Pilots read a drone's attitude from a green light at the end of each arm. Please design the clear part that covers the light and closes the arm.

The arm is a round tube, 40 mm outside and 36 mm inside; its end face is the datum. A round circuit board, 35 mm across and 1.6 mm thick, carries three LEDs that face outward. Its front should lie 6 mm inside the tube, and your part has to locate it there. The light must show from ahead and from the sides.

Keep within 20 mm beyond the tube and no wider than it. With the propellers folded, this is the outermost point of the arm, so it meets crates and door frames first. It also sees sun, pesticide mist and daily washing. There are six to a drone, 1,800 a year.

Polycarbonate suits a clear part that gets knocked, and 1,800 a year justify an injection mould. Tinted green, it also colours the lamp by day. Sun and chemicals are its weak spots. Plain polycarbonate yellows and turns brittle outdoors, so order a UV-stabilised grade. The solvents in some pesticides, and alkaline cleaners, can craze it: wash it with water and neutral soap, and change a lens that shows fine cracks.

The part is a cup. Its shoulder, 40 mm across, rests on the tube's end. A spigot goes 6 mm into the bore with 0.4 mm of play for a sealing bond, and its end face is the seat for the board. The ring there runs from 32 to 35.4 mm across, so the 35 mm board bears on it all round.

Outside the tube the cup stands 15 mm high, which lets light out sideways. A 7 mm radius at the front glances off obstacles.

The front is 2.5 mm thick. Outside and inside both taper for release, and the mould parts at the shoulder. There the wall reaches about 4 mm, the thickest place and the one to watch for sink marks.

CAD program (CadQuery, mm):

```python
"""Lamp lens."""

import cadquery as cq

HINGE_R = 252
TIP_R = 975
TUBE_SEAT = 8
TUBE_D = 40
TUBE_WALL = 2
TUBE_L = 700
TUBE_START = HINGE_R + TUBE_SEAT
TUBE_END = TUBE_START + TUBE_L
LENS_SPIGOT = 6

height, rim, spigot = TIP_R - TUBE_END, TUBE_D / 2, TUBE_D / 2 - TUBE_WALL - 0.2

result = (
    cq.Workplane("XZ")
    .polyline([
        (spigot - 1.8, -LENS_SPIGOT),
        (spigot - 0.1, -LENS_SPIGOT),
        (spigot, 0),
        (rim, 0),
        (rim - 1.5, height),
        (0, height),
        (0, height - 2.5),
        (spigot - 2.2, height - 2.5),
    ])
    .close()
    .revolve(360, (0, 0, 0), (0, 1, 0))
    # inner corner under the lens face, the smallest circle
    .edges(cq.selectors.RadiusNthSelector(0))
    .fillet(4.5)
    # outer corner of the lens face
    .faces(">Z")
    .edges("%CIRCLE")
    .fillet(7)
)
```
